The two outer arms at the foot of a scissor lift each end in a track roller, and this part is the roller's fixed axle. Measured from the cart's middle plane, the arm fills 136 to 176 mm; it is a tube with 3 mm walls and a 30 mm round hole through both. The roller is 25 mm wide, has a dry bush of 20 mm bore, and runs between 185 and 210 mm. The track's upright wall begins at 216 mm, and another arm passes inboard of 124 mm. The roller brings up to 2.5 kN square to the axle as it runs. For service, an upright 16 mm pin in the track, 206 mm from the middle plane, stops each roller and so props the raised, empty lift; the roller then brings about 4.5 kN. The roller must come off for service from the outer end. Production needs 600 a year.

The axle has to be held by two thin tube walls and carry a roller outside them. One turned piece of S355 does both, and S355 welds well to the arm.

Its 30 mm collar passes through both walls, so the load reaches the arm as a couple 37 mm wide. It stands 3 mm proud inboard for the weld. Outboard it runs on to 184.7 mm, where its shoulder keeps the roller off the arm.

The journal is 19.95 mm, a running fit in the bush. As the roller runs, its load acts 12.8 mm from the shoulder: 2.5 kN × 12.8 mm = 32 N m, or 41 MPa. The prop pin loads it harder, and 21.3 mm from the shoulder: 4.5 kN × 21.3 mm = 96 N m, or 123 MPa. S355 of this size yields at about 345 MPa, so the journal holds.

A circlip holds the roller, with about 0.3 mm of play at each side. Its groove, 19 mm in diameter and 1.3 mm wide, lies outside the load, so it doesn't weaken the loaded part. The tip ends at 215 mm, 1 mm short of the track's wall.

CAD program (CadQuery, mm):

```python
"""Lower stub."""

import cadquery as cq

ARM_TUBE = (40, 60, 3, 4)
OUTER_Y = 156
END_BOSS_D = 30
END_PIN_D = 20
RUN_FIT = 0.05
TRACK_ROLLER_W = 25
TRACK_ROLLER_Y = 185
CLIP_GROOVE = 19
CLIP_SLOT = 1.3
STUB_END = 215


def turned(profile):
    """A round piece about z, from its half section (radius, z)."""
    return cq.Workplane("XZ").polyline(profile).close().revolve(360, (0, 0), (0, 1))


CLIP_Y = TRACK_ROLLER_Y + TRACK_ROLLER_W + 0.3


def stub_outline(arm_y):
    """A roller's axle, welded through its arm: from the tip inward, z measured from the cart's middle."""
    r, collar, shoulder, back = (END_PIN_D - RUN_FIT) / 2, END_BOSS_D / 2, TRACK_ROLLER_Y - 0.3, arm_y - ARM_TUBE[0] / 2 - 3
    return [(r - 0.5, STUB_END), (r, STUB_END - 0.5), (r, shoulder), (collar - 0.5, shoulder), (collar, shoulder - 0.5), (collar, back + 0.5), (collar - 0.5, back)]


arm_y = OUTER_Y

outline = stub_outline(arm_y)
clip_groove = (
    cq.Workplane("XY", origin=(0, 0, CLIP_Y))
    .circle(END_PIN_D)
    .circle(CLIP_GROOVE / 2)
    .extrude(CLIP_SLOT)
)
axle = turned([(0, STUB_END), *outline, (0, outline[-1][1])]).cut(clip_groove)

result = axle
```
